At both sides of a 3D printer's base this part holds a lift screw, its motor and two guide rods; ten are needed a year, half of them for the opposite hand. From the screw's axis, x points outward and y to the rear. A 20 mm beam with an M5 slot lies underneath at x = 34, between 20 mm posts with faces at y = -305 and 455, 760 ±0.3 mm apart; two 20 mm cross bars at y = -65 and 345 end at x = 24, with tops flush. A cover sheet ends at x = -24.5. On top go rod holders at y = ±110 (M5 at x = ±16) and a bearing for the 8 mm screw (M4 at y = ±18.5); the motor hangs from four M3 screws on a 31 mm square. Cables up to 9 mm thick rise beside each post, inside the beam. The screw presses down with up to 210 N.

The load hangs 24 mm inside the beam's edge. Counting only 100 mm of the length, a 4.76 mm plate sees 210 x 24 / (100 x 4.76² / 6) = 13 MPa, which is little for 6061-T6. The thickness also gives the M5 threads nearly six turns, so rod holders and bearing need no nuts.

The plate is 68 mm wide. Its outer strip is 759 mm long and leaves 0.5 mm at each post, more than the sawn beam's tolerance. Notches of 16 x 20 mm at both ends let the cables up. The inner edge stops 0.5 mm short of the cover.

Four M5 screws go into the beam and two into the cross bars. Every hole goes right through, so the same plate turned over serves the other side. It is laser-cut, drilled and tapped, then anodised.

The model, in FreeCAD:

```python
"""Side ledge."""

import FreeCAD as App
import Part
from FreeCAD import Vector

THICK = 4.76
CLEAR = {3: 3.4, 4: 4.5, 5: 5.5}
GRID = 20
HALF = GRID / 2
WIDTH, DEPTH = 840, 800
POST_X = WIDTH / 2 - HALF
SIDE_L = DEPTH - 2 * GRID
Z_INSET = 34
SIDE_Z_Y = -75
ROD_Y = 110
LEDGE_IN = 24
SCREW_X = POST_X - Z_INSET
SIDE_LEDGE_BOLTS = (-300, -150, 0, 300)
BEARER_Y, BEARER_BOLT_X = (-140, 270), 380
LEDGE_WAY = (16, 20)  # cable notches at a ledge's ends
LEDGE_GAP = 0.5  # between a side ledge and each post
SHF_HOLE = 16
KFL_HOLE = 18.5
SCREW_D = 8
NEMA_PITCH = 31
NEMA_HOLES = [(i * NEMA_PITCH / 2, j * NEMA_PITCH / 2) for i in (-1, 1) for j in (-1, 1)]


def outline(points):
    corners = [Vector(x, y, 0) for x, y in points]
    return Part.Face(Part.makePolygon(corners + corners[:1]))


def flat_plate(points, thick, holes, radius=3):
    """Laser-cut plate; holes by diameter. Tapped holes have their thread's diameter."""
    plate = outline(points).extrude(Vector(0, 0, thick))
    corners = [e for e in plate.Edges if e.BoundBox.ZLength > thick / 2]
    plate = plate.makeFillet(radius, corners)
    bores = [Part.makeCylinder(d / 2, thick + 2, Vector(x, y, -1))
             for d, centres in holes.items() for x, y in centres]
    return plate.cut(Part.makeCompound(bores))


SUPPORT_HOLES = [(k * SHF_HOLE, j * ROD_Y) for j in (-1, 1) for k in (-1, 1)]
BEARING_HOLES = [(0, -KFL_HOLE), (0, KFL_HOLE)]


def ledge(points, bolts):
    return flat_plate(points, THICK, {CLEAR[5]: bolts, 5: SUPPORT_HOLES, 4: BEARING_HOLES, CLEAR[3]: NEMA_HOLES, SCREW_D + 2: [(0, 0)]})


front, rear, out, beam = -SIDE_L / 2 - SIDE_Z_Y, SIDE_L / 2 - SIDE_Z_Y, Z_INSET + HALF, Z_INSET - HALF
wide, long = LEDGE_WAY
points = [(-LEDGE_IN, front), (beam - wide, front), (beam - wide, front + long), (beam, front + long), (beam, front + LEDGE_GAP), (out, front + LEDGE_GAP),
          (out, rear - LEDGE_GAP), (beam, rear - LEDGE_GAP), (beam, rear - long), (beam - wide, rear - long), (beam - wide, rear), (-LEDGE_IN, rear)]

result = ledge(points, [(Z_INSET, y - SIDE_Z_Y) for y in SIDE_LEDGE_BOLTS] + [(BEARER_BOLT_X - SCREW_X, y - SIDE_Z_Y) for y in BEARER_Y])
Part.show(result)
```
